The turning column of a welding robot has a service window over its lowest motor, 112 mm wide and 142 mm long with 10 mm corners, in a flat machined face that slopes 22.5 degrees from level. The window needs a removable lid that keeps out spatter and grinding dust and bears a hand's push of 300 N in the middle. The iron round the window can take fixings up to 12 mm outside the lines of its edges. Build rate: 300 robots a year, with one lid each.

The face is flat, so the lid can be a flat plate with no bend and no tool of its own. I cut it by laser from 3.04 mm S235. Hot spatter would mark or melt a plastic lid, while painted steel takes it.

At 150 by 176 mm the plate overlaps the window by 19 mm at the sides and 17 mm at the ends, which leaves a broad band for liquid gasket. Six M4 button-head screws stand in two rows 132 mm apart, at 78 mm pitch. The middle pair keeps the long edges down on the gasket. All six lie at most 10 mm outside the lines of the window's edges.

Taken as simply supported on the window, the plate gives about 0.15 × 300 × 112² / (210,000 × 3.04³) = 0.1 mm under the push. Corners of 10 mm radius leave no point to catch a sleeve. Left square by the laser, the rim could cut a hand that lifts the lid, so its edges are broken by 0.3 mm all round, above and below, before painting.

The model, in OpenSCAD:

```openscad
/*
Hood cover: the lid, drawn in its place on the robot.

z runs up the column's turning axis from the mounting face of the robot's base. The window's middle lies at y 85, z 428, and the lid's underside slopes down from there toward +y.
*/

$fn = 96;

SHEET = 3.04;
EDGE_BREAK = 0.3;  // on the cut edges that a hand meets
HOOD_SLOPE = 22.5;
HOOD_AT = [85, 428];  // y, z
HOOD_COVER = [176, 150];  // along the slope, across it
CORNER_RADIUS = 10;
SCREW_CLEAR = 4.5;  // M4
eps = 0.01;

module outline(inset = 0) {
    offset(r = CORNER_RADIUS - inset)
        square([HOOD_COVER[1] - 2 * CORNER_RADIUS, HOOD_COVER[0] - 2 * CORNER_RADIUS], center = true);
}

// The sheet, with the edges of both faces chamfered
module sheet() {
    hull() {
        linear_extrude(SHEET)
            outline(EDGE_BREAK);
        translate([0, 0, EDGE_BREAK])
            linear_extrude(SHEET - 2 * EDGE_BREAK)
                outline();
    }
}

module screw_holes() {
    for (x = [-66, 66], y = [-78, 0, 78])
        translate([x, y, -eps])
            cylinder(d = SCREW_CLEAR, h = SHEET + 2 * eps);
}

module cover() {
    difference() {
        sheet();
        screw_holes();
    }
}

translate([0, HOOD_AT[0], HOOD_AT[1]])
    rotate([-HOOD_SLOPE, 0, 0])
        cover();
```
